A bevel-type pinion in a robot's wrist runs in two angular contact bearings, and the stack on its shaft has to be clamped from the free end. The last piece of the stack is a bearing's inner ring, 10 mm in bore and about 15.8 mm outside; the outer ring beside it must stay untouched. The shaft ends 2.5 mm below the ring's face and has an M4 thread on its axis. Beyond the ring's face the housing leaves a pocket only 2 mm deep and 21 mm wide. Gear thrust pulls on the clamp with up to 2.3 kN. Everything lies in grease, and 12 are needed a year.

Only 2 mm is free above the ring, too little for a washer with a screw head on top. The head therefore has to sink into the washer, and a flat disc would be too thin for that. I use the empty 2.5 mm inside the ring: a spigot of 9.9 mm diameter reaches 2.3 mm down, which makes the washer 3.8 mm thick at its middle. A countersunk M4 head fits in flush.

The spigot stops 0.2 mm short of the shaft, so all the clamping force goes into the ring. It also centres the washer.

The rim is 14 mm across and 1.5 mm thick. It stays inside the inner ring's edge and leaves 0.5 mm to the housing. The screw must be tightened beyond the thrust of 2.3 kN, or the stack opens. About 4 kN does it, which is well within an M4 screw of class 10.9, and the contact then sees about 60 MPa, little for either steel. It is turned from C45 bar, parted off and blackened.

The model, in FreeCAD:

```python
"""End washer."""

import FreeCAD as App
import Part
from FreeCAD import Vector

CLEAR = {3: 3.4, 4: 4.5, 5: 5.5, 6: 6.6, 8: 9, 10: 11, 12: 13.5, 16: 18}
PINION_BEARING = (10, 26, 8)


def countersunk(m, top, bottom):
    """The tool for a countersunk screw hole on the z axis, from top down through bottom."""
    r = CLEAR[m] / 2
    head = 1.12 * m
    sink = Part.makeCone(r, head, head - r, Vector(0, 0, top - (head - r)))
    hole = Part.makeCylinder(r, top - bottom + 2, Vector(0, 0, bottom - 1))
    return hole.fuse(sink)


spigot = Part.makeCylinder((PINION_BEARING[0] - 0.1) / 2, 2.3, Vector(0, 0, -2.3))
flange = Part.makeCylinder(14 / 2, 1.5)
washer = spigot.fuse(flange).removeSplitter()

result = washer.cut(countersunk(4, 1.5, -2.3)).removeSplitter()
Part.show(result)
```
